A crawler beam's top plate, 9.5 mm thick and 368 mm wide, is slotted at the front for the idler wheel, which leaves two prongs that are too weak alone. This part is welded on top to strengthen them. The slot is 192 mm wide and runs 470 mm back from the front end, with inner corners of 80 mm radius. The idler's axle, 90 mm behind the front end with a new chain and 35 mm with a worn one, can load the fork with 62 kN upward and 40 kN sideways. Chain links pass at least 90 mm above the top plate when taut, and may sag by 30 mm. It works outdoors, within reach of hands. Yearly need: 200.

The fork is weakest at the slot's root, where each prong of the top plate is 88 mm wide and 9.5 mm thick, about 840 mm². I add a doubler of 19.05 mm S355 plate, well inside the 60 mm that a sagging chain leaves. Each of its prongs is 69 mm wide and adds 1,310 mm², so the upper flange there has about 2.6 times its former area.

The slot repeats the one below, including the 80 mm corners, so the wheel's clearance stays as it was and the root gets no sharp notch.

The cap is 330 mm wide, which leaves a 19 mm step on each side for the weld. It is 580 mm long, so 110 mm of unslotted plate ties the prongs together behind the root. The rear corners have a 20 mm radius. It is laser-cut flat, and its outline's edges are broken by 0.5 mm on both faces. That alone would leave the four upright corners at the prongs' tips sharp, where hands can reach them, so they are broken by 0.5 mm too.

CAD program (CadQuery, mm):

```python
"""Fork cap. x runs forward, with the beam's front end at x = 3560; z = 0 is the top plate's upper face."""

import cadquery as cq

BEAM_X = (520, 3560)
EDGE_BREAK = 0.5  # on the cut edges that a hand meets
FORK_X, FORK_HALF, FORK_R, CAP_X, CAP_HALF, CAP_T = 3090, 96, 80, 2980, 165, 19.05


def block(x0, half, r):
    """A plate from x0 to the beam's front, with its two rear corners rounded."""
    return (
        cq.Workplane("XY", origin=(x0, 0, 0))
        .box(BEAM_X[1] - x0, 2 * half, CAP_T, centered=(False, True, False))
        .edges("|Z and <X")
        .fillet(r)
    )


# the cap, with the slot in which the idler turns
plate = block(CAP_X, CAP_HALF, 20).cut(block(FORK_X, FORK_HALF, FORK_R))

# both outlines, and the upright corners at the prongs' tips
plate = plate.edges("<Z or >Z or (|Z and >X)").chamfer(EDGE_BREAK)

result = plate
```
